- Sinks an emergency stop button into the side wall of an indoor robot, so that it is easy to strike but does not stick far out.
- Wall: 1.5 mm steel, curved outward to a radius of 580 mm about an upright axis. It can be cut as needed.
- Button: 22.3 mm panel hole; 29.5 mm collar and 35 mm head in front. The head's top stands 32.5 mm above the mounting face, and latches 5 mm lower when pressed. Behind the panel come 13 mm of thread and a nut 6 mm thick, 29 mm across.
- The head should stand 15 to 20 mm out from the wall. When latched, at least 10 mm must stay free for fingers to twist it.
- Room: from 13 mm inside the wall's outer face, a level plate lies 29.6 mm above the button's axis.
- Takes hard blows of the palm.
- 200 a year.

Everything here is round, so the cup is turned from 6061-T6. Its floor lies 15.5 mm behind the wall's outer face, which leaves the head 17 mm out. Latched, it stands 12 mm out, or 10.5 mm above the cup's 1.5 mm rim.

The bore is 44 mm, 4.5 mm clear all round the head, and flares at the mouth. The floor is 2.5 mm thick; with the 6 mm nut it uses 8.5 of the button's 13 mm of thread.

Outside, a 55 mm rim bears on the wall and carries the blows. The body has an M50 x 1.5 thread, so a stock cable-gland lock nut holds it from behind. The thread stops 12.5 mm in, and the neck behind it is 47.6 mm across, well under the plate. On the curved wall a flat nut needs a soft washer. The thread starts 4.5 mm in and leaves room for one.

The cup is also the background of the red head, and on an emergency stop that has to be yellow. Bare aluminium would miss this, so the turned cup is anodised and dyed yellow all over. The layer is 0.01 mm thick and half of it grows outward, which adds 0.02 mm to the thread's pitch diameter. A thread cut to 6g leaves 0.032 mm for it, so the nut still runs on.

The part in FreeCAD (millimetres):

```python
"""Stop cup. Sinks the stop button's collar into the shell. Latched, the head still stands 10.5 above the rim, where fingers twist it free.
Anodised yellow all over, as the background of the red head."""

import FreeCAD as App
import Part
from FreeCAD import Vector

CUP_RIM_D, CUP_RIM_T, CUP_BORE, CUP_MOUTH, CUP_DEEP = 55, 1.5, 44, 3, 15.5
CUP_THREAD = 50
CUP_THREAD_L = 12.5
CUP_NECK_D = 47.6
CUP_RELIEF = 3
CUP_FLOOR = 2.5
CUP_SHOULDER = 1.5
STOP_HOLE = 22.3
LEAD_IN = 0.5

back, neck, thread = -CUP_DEEP - CUP_FLOOR, CUP_NECK_D / 2, CUP_THREAD / 2
points = [(STOP_HOLE / 2, back), (neck - LEAD_IN, back), (neck, back + LEAD_IN), (neck, -CUP_THREAD_L), (thread, thread - neck - CUP_THREAD_L), (thread, -CUP_SHOULDER - CUP_RELIEF),
          (neck, -CUP_SHOULDER - CUP_RELIEF), (neck, -CUP_SHOULDER), (thread, -CUP_SHOULDER), (thread, 0),
          (CUP_RIM_D / 2, 0), (CUP_RIM_D / 2, CUP_RIM_T - LEAD_IN), (CUP_RIM_D / 2 - LEAD_IN, CUP_RIM_T),
          (CUP_BORE / 2 + CUP_MOUTH, CUP_RIM_T), (CUP_BORE / 2, CUP_RIM_T - CUP_MOUTH), (CUP_BORE / 2, -CUP_DEEP), (STOP_HOLE / 2, -CUP_DEEP)]
profile = Part.Face(Part.makePolygon([Vector(x, 0, z) for x, z in points + points[:1]]))
cup = profile.revolve(Vector(0, 0, 0), Vector(0, 0, 1), 360)

result = cup
Part.show(result)
```
